This rod carries the force of an air cylinder from its piston to a machine's linkage, over a stroke of 75 mm. Positions are from the piston's front face.

- Piston: a 12 mm socket 5 mm deep, then an 8 mm hole to 13 mm, whose last 1.8 mm opens at 30 degrees per side to 10.08 mm. Nothing may stand beyond 13 mm. The joint must be permanent and airtight.
- Guide and seal: a 12 H7 bronze bush and a seal whose free lips are 11.56 mm across. Both slide on over the outer end.
- Retracted, the cylinder's front face lies 94 mm ahead of the piston's, and the tip may stand up to 40 mm beyond it.
- The machine's eye is threaded M10 x 1.25, with 8 mm engaged and a 5 mm lock nut. The rod is held by a spanner meanwhile.
- Loads: 491 N push, 378 N pull. At full stroke a bumper that stands 1 mm proud stops the piston from 500 mm/s, and a guided mass of 1.4 kg then pulls on the rod. No rust.
- 5,000 per year.

Rust rules out bare carbon steel, so the rod is turned from 304 stainless, then ground and polished to 11.96 mm for the bush and seal.

The tip stands 32.5 mm out when retracted. Its 15 mm thread holds the eye and nut. Behind a 9 mm neck come flats 10 mm across, which end 9 mm short of the cylinder's face and so never reach the seal in use. The seal does slide over them at assembly, and at the full 11.96 mm their edges would stand 0.2 mm per side into its lips and might nick them. So the rod is turned to 11.2 mm there, which keeps the deburred edges 0.18 mm per side clear of the lips and still leaves flats 5 mm wide for the spanner. The 10 mm thread passes through the seal's lips without touching too, and a 30 degree cone behind the flats, which ends 8 mm short of the cylinder's face, then opens them.

At the piston a shoulder takes the push. An 8.03 mm spigot is pressed into the 8 mm hole with sealant. Its end is drilled to 6 mm, so that only a rim of 1 mm has to be flared into the countersink, flush with the 13 mm limit. The pull puts 378 N on 22 mm² of rim, or 17 MPa. The stop at full stroke pulls harder. Mass and rod, 1.5 kg together, bring 0.19 J, and the push adds 0.25 J if the bumper gives 0.5 mm. A force that rises evenly then peaks at 1,760 N, of which 491 N holds the push and 1,270 N pulls on the rim. That is 58 MPa, and 304 yields at about 200 MPa.

The model, in CadQuery:

```python
"""Rod, drawn as fitted. X runs from its tip toward the piston, whose front face lies at x = 126.5.

tail, mouth: outside and inside of the spigot's rim, which is flared into the piston once it is fitted.
"""

from math import radians, tan
import cadquery as cq

STROKE = 75
ROD_D = 12
LEAD = 0.3  # lead-in chamfer of seats, bores and spigots
TAPER = 30  # degrees of the cones that seals slide over
BODY_L = STROKE + 44
RING_MARGIN = 1.2
RING_GROOVE_W = 1.3
CAP_X = RING_MARGIN + RING_GROOVE_W  # outer face of collar and rear plate, from the tube's end
PLATE_L = 6.5
BUMPER_T = 3
BUMPER_SINK = 2
PISTON_L = 15
PISTON_RECESS_X = PISTON_L - BUMPER_SINK
SOCKET_L, SPIGOT_D, SPIGOT_PRESS, FLARE_L = 5, 8, 0.03, 1.8  # the rod's seat in the piston
FLARE_D = SPIGOT_D + 2 * FLARE_L * tan(radians(TAPER))
HOLLOW_D, HOLLOW_PAST_FLARE, DRILL_POINT = 6, 0.5, 140  # the spigot's end is drilled, so that only a rim of 1 is flared
PISTON_X = BODY_L - CAP_X - PLATE_L - (BUMPER_T - BUMPER_SINK) - PISTON_L  # its front face, retracted
ROD_OUT, ROD_PLAY = 32.5, 0.04
ROD_FIT_D = ROD_D - ROD_PLAY
THREAD_D = 10
THREAD_L = 15
TIP_CHAMFER = 0.5
NECK_D, SHOULDER_X = 9, 17.5
FLATS_AF, FLATS_L = 10, 5
FLATS_D = 11.2  # the rod is thinner at the flats, so that their edges pass inside the rod seal's free lips, 11.56 across
CONE_X = SHOULDER_X + FLATS_L + (ROD_D - FLATS_AF) / 2  # behind the flats' run-out; this cone opens the lips
ROD_STEP_X = ROD_OUT + PISTON_X + SOCKET_L
ROD_L = ROD_OUT + PISTON_X + PISTON_RECESS_X


def run(d0, d1, angle=TAPER):
    """Length of a cone between two diameters."""
    return abs(d1 - d0) / 2 / tan(radians(angle))


ROD_NOSE = [(0, THREAD_D - 2 * TIP_CHAMFER), (TIP_CHAMFER, THREAD_D), (THREAD_L - TIP_CHAMFER, THREAD_D), (THREAD_L, NECK_D),
            (SHOULDER_X, NECK_D), (SHOULDER_X, FLATS_AF), (SHOULDER_X + run(FLATS_AF, FLATS_D), FLATS_D),
            (CONE_X, FLATS_D), (CONE_X + run(FLATS_D, ROD_FIT_D), ROD_FIT_D)]
ROD_STEP = [(ROD_STEP_X - LEAD, ROD_FIT_D), (ROD_STEP_X, ROD_FIT_D - 2 * LEAD), (ROD_STEP_X, SPIGOT_D + SPIGOT_PRESS)]
ROD_FLARE = [(ROD_L - FLARE_L, SPIGOT_D + SPIGOT_PRESS), (ROD_L, FLARE_D)]
HOLLOW_X = ROD_L - FLARE_L - HOLLOW_PAST_FLARE
HOLLOW_FLOOR = [(HOLLOW_X - run(0, HOLLOW_D, DRILL_POINT / 2), 0), (HOLLOW_X, HOLLOW_D)]
HOLLOW_FLARE = [(ROD_L - FLARE_L, HOLLOW_D), (ROD_L, HOLLOW_D + FLARE_D - SPIGOT_D)]


def turned(section):
    """A solid round piece, from a run of (x, diameter) that starts and ends on the axis."""
    return cq.Workplane("XY").polyline([(x, d / 2) for x, d in section]).close().revolve(360, (0, 0, 0), (1, 0, 0))


tail = ROD_FLARE
mouth = HOLLOW_FLARE

flats_end, flat_y = SHOULDER_X + FLATS_L, FLATS_AF / 2
run_out = ROD_D / 2 - flat_y
flat = (
    cq.Workplane("XY")
    .polyline([(SHOULDER_X, flat_y), (flats_end, flat_y), (flats_end + run_out, ROD_D / 2), (SHOULDER_X, ROD_D / 2)])
    .close()
    .extrude(ROD_D, both=True)
)
rod = (
    turned([(0, 0)] + ROD_NOSE + ROD_STEP + tail + [(ROD_L, 0)])
    .cut(turned(HOLLOW_FLOOR + mouth + [(ROD_L, 0)]))
    .cut(flat)
    .cut(flat.mirror("XZ"))
)

result = rod
```
